We need a short hollow shaft that joins a robot's hip to the drive that twists its thigh. It passes 50 N m of torque, and 130 N m of bending goes from it into a bearing. Levels count down from the hip casting's face.

- Hip casting, at 0: a 24 mm pilot bore, M5 screws on a 50 mm circle at -30, 30, 90, 150 and 210 degrees (a cheek covers the sixth place), and a 3 mm dowel at 0 degrees.
- Bearing: inner ring 40 mm in bore, from 9.5 to 19.5 mm down, to be clamped endways.
- Under it, a 2 mm steel clamping disc, then the drive's output face at 21.5 mm. That has six M4 threads on a 32 mm circle, from 30 degrees on, and a 3 mm dowel at 0.
- The fixed housing round the top has a 61 mm bore.
- A cable bush 13 mm across runs through the middle.

Yearly need: 800.

Everything here is round about one axis, so I turn it from 7075-T6 bar and mill the holes afterwards. The top is a 60 mm flange, 7 mm thick, with the M5 threads right through it. Below come a 47 mm shoulder for the bearing and a 39.98 mm journal.

The journal stops 0.1 mm short of the ring's lower face. The six M4 screws therefore pull the steel disc against the ring, and the ring against the shoulder, with no play left.

Those screws go in from above. Their 7.6 mm counterbores end 8.5 mm down, still inside the shoulder. A little deeper they would enter the journal and leave only 0.2 mm of wall under the bearing. A 23.97 mm pilot, 2 mm high, centres the hip casting, and the 13 mm bore takes the bush.

The model, in FreeCAD:

```python
"""Yaw hub."""

import math
import FreeCAD as App
import Part
from FreeCAD import Vector

PITCH = {2.5: 0.45, 3: 0.5, 4: 0.7, 5: 0.8, 6: 1, 8: 1.25}  # ISO 261 coarse
CLEAR = {2.5: 2.9, 3: 3.4, 4: 4.5, 5: 5.5}  # ISO 273 medium
SINK = {2.5: 5.2, 3: 6.5, 4: 7.6, 5: 9.2}  # counterbores
DRILL_POINT = 140


class Drive:
    """Diameters of one size of drive. Its output face is z = 0."""

    def __init__(self, screw, flange, pilot, output_circle, roller, shoulder):
        self.screw = screw  # output and mounting screws
        self.flange = flange
        self.pilot = pilot
        self.output_circle = output_circle
        self.roller = roller  # crossed roller bearing: bore, outside, width
        self.shoulder = shoulder  # of flange and carrier, on the bearing's inner ring


SMALL = Drive(4, 40, 18, 32, (25, 41, 8), 29)
YAW_HEAD, YAW_DROP = Drive(5, 60, 24, 50, (40, 65, 10), 47), 21.5  # YAW_DROP: from the head's output to the drive's
YAW_HUB_SEAT = -8.5
FLANGE_T = 7
PILOT_H = 2
NOSE = 8
LIP = 1.5
CLAMP_GAP = 0.1
JOURNAL_BORE = 13
BOND = 0.02  # play for retaining compound at the crossed roller bearings, whose slim rings bear no press
REAM_PRESS = -0.02
REAM_SLIP = 0.05
DOWEL = 3
DOWEL_L = 8


def pilot_hole(kind, d, depth):
    """Diameter and full depth of the drilling that a feature needs."""
    if kind == "tap":
        return d - PITCH[d], depth + 2 * PITCH[d]
    return (round(d - 0.2, 1), depth + 0.8) if kind == "ream" else (d, depth)


def cutters(kind, start, end, d, spots):
    """The solids that a feature takes away at each spot, from level start to level end."""
    way, depth = math.copysign(1, end - start), abs(end - start)
    outline = [(0, start), (d / 2, start), (d / 2, end)]
    if kind == "sink":
        outline.append((0, end))
    else:
        drill_d, drill_depth = pilot_hole(kind, d, depth)
        if kind in ("tap", "ream"):
            outline += [(drill_d / 2, end), (drill_d / 2, start + way * drill_depth)]
        point = drill_d / 2 / math.tan(math.radians(DRILL_POINT / 2))
        outline.append((0, start + way * (drill_depth + point)))
    tool = turned(outline)
    return [tool.translated(Vector(x, y, 0)) for x, y in spots]


def polar(d, angles):
    return [(d / 2 * math.cos(math.radians(a)), d / 2 * math.sin(math.radians(a))) for a in angles]


def turned(outline):
    """An outline of (radius, z) revolved about z."""
    points = [Vector(r, 0, z) for r, z in outline]
    face = Part.Face(Part.makePolygon(points + points[:1]))
    return face.revolve(Vector(0, 0, 0), Vector(0, 0, 1), 360)


def stepped(start, steps, inside=False, edge=0.3):
    """The outline (radius, z) of a shaft or bore from steps (diameter, to z), with a lead-in on each edge that stands out."""
    points, sign = [], -1 if inside else 1
    for k, (d, end) in enumerate(steps):
        r, way = d / 2, math.copysign(edge, end - start)
        before, after = (not 0 <= j < len(steps) or sign * (d - steps[j][0]) > 2 * edge for j in (k - 1, k + 1))
        points += [(r - sign * edge, start), (r, start + way)] if before else [(r, start)]
        points += [(r, end - way), (r - sign * edge, end)] if after else [(r, end)]
        start = end
    return points


roller = -NOSE - LIP
rear = roller - YAW_HEAD.roller[2] + CLAMP_GAP

outside = stepped(rear, ((YAW_HEAD.roller[0] - BOND, roller), (YAW_HEAD.shoulder, -FLANGE_T),
                         (YAW_HEAD.flange, 0), (YAW_HEAD.pilot - 0.03, PILOT_H)))
inside = stepped(rear, ((JOURNAL_BORE, PILOT_H),), inside=True)
blank = turned(outside + inside[::-1])

small_spots = polar(SMALL.output_circle, range(30, 360, 60))
head_spots = polar(YAW_HEAD.output_circle, range(-30, 211, 60))  # the head's sixth would lie under the yoke's cheek

features = (cutters("sink", 0, YAW_HUB_SEAT, SINK[4], small_spots)
            + cutters("drill", rear, YAW_HUB_SEAT + 0.2, CLEAR[4], small_spots)
            + cutters("tap", 0, -FLANGE_T - 1.7, YAW_HEAD.screw, head_spots)
            + cutters("ream", 0, -DOWEL_L / 2, DOWEL + REAM_PRESS, polar(YAW_HEAD.output_circle, [0]))
            + cutters("ream", rear, DOWEL_L / 2 + 1 - YAW_DROP, DOWEL + REAM_SLIP, polar(SMALL.output_circle, [0])))

piece = blank
for solid in features:
    piece = piece.cut(solid)

result = piece.removeSplitter()
Part.show(result)
```
